On a spraying drone, 30 mm frame tubes lie on both faces of a 2 mm deck and cross at 60°; this piece holds one of them down. Take the crossing point on the deck's face as datum, with x along the held tube, whose axis is 15 mm above the deck. Four M3 bolts pass through at (-37.2, -21.5), (12.4, -21.5), (-12.4, 21.5) and (37.2, 21.5) mm, and the same bolts hold an identical piece over the other tube on the far face. With one rotor alone at full thrust the tube lifts here with up to about 300 N, and it must not slide or rattle between -10 and 50 °C. The tube may not be drilled here. The yearly need is 36,000.

With the tube left undrilled, it has to be held by grip alone. An arch of PA6-GF30, about 2.5 mm thick, sits over it, and a flat foot on each side takes two of the bolts. The feet stop 0.25 mm short of the deck. Tightening the bolts springs them down, and that keeps the arch pressed on the tube.

The foot plate is a rhombus that follows the bolt pattern with 3.5 mm of rim, so the piece has a hand; turned over, it also fits the tube on the other face. The arch is cut off parallel to the crossing tube.

Injection moulding suits the number. Everything draws straight up: the arch's legs spread by 3.5° inside, and the bolt holes are moulded in. The inside corners where arch meets foot are sharp, so that is where to look for cracks in the first load test.

The model, in CadQuery:

```python
"""Cross clamp right. Presses a frame tube to the deck; its feet stand a little clear, and spring down on the deck under the bolts."""

from math import cos, radians, sin, tan
import cadquery as cq


def sind(angle):
    return sin(radians(angle))


def cosd(angle):
    return cos(radians(angle))


def tand(angle):
    return tan(radians(angle))


DRAFT = 1
SHUT_OFF = 3.5
CLEAR_M3 = 3.4
TUBE = 30
CLAMP_BOLT, CLAMP_RIM, CLAMP_FOOT, CLAMP_GAP, CLAMP_WALL, SADDLE_HALF = 21.5, 3.5, 4, 0.25, 2.5, 19


def rhombus(hand, half=CLAMP_BOLT, other=None):
    """The points that lie half from a tube along x, and as far from the tube that crosses it at 60 degrees."""
    return [((hand * sy * half * cosd(60) + sx * (other or half)) / sind(60), sy * half) for sx, sy in ((-1, -1), (1, -1), (1, 1), (-1, 1))]


def arch(radius, centre, foot, lean=DRAFT):
    """An inverted U whose legs spread by their draft."""
    spring = (radius * cosd(lean), centre + radius * sind(lean))
    half = spring[0] + (spring[1] - foot) * tand(lean)
    return (
        cq.Workplane("YZ")
        .moveTo(-spring[0], spring[1])
        .lineTo(-half, foot)
        .lineTo(half, foot)
        .lineTo(*spring)
        .threePointArc((0, centre + radius), (-spring[0], spring[1]))
        .close()
    )


hand = 1

saddle = cq.Workplane("XY").polyline(rhombus(hand, CLAMP_BOLT, SADDLE_HALF)).close().extrude(TUBE + 5, taper=DRAFT)

foot_points = rhombus(hand, CLAMP_BOLT + CLAMP_RIM)
foot_outline = cq.Sketch().polygon(foot_points + foot_points[:1]).vertices().fillet(CLAMP_RIM)
feet = (
    cq.Workplane("XY", origin=(0, 0, CLAMP_GAP))
    .placeSketch(foot_outline)
    .extrude(CLAMP_FOOT - CLAMP_GAP, taper=DRAFT)
)

bolt_holes = cq.Workplane("XY").pushPoints(rhombus(hand)).circle(CLEAR_M3 / 2).extrude(CLAMP_FOOT)

clamp = (
    arch(TUBE / 2 + CLAMP_WALL, TUBE / 2, CLAMP_GAP, 2 * DRAFT)
    .extrude(60, both=True)
    .intersect(saddle)
    .union(feet)
    .cut(arch(TUBE / 2, TUBE / 2, 0, SHUT_OFF).extrude(60, both=True))
    .cut(bolt_holes)
)

result = clamp
```
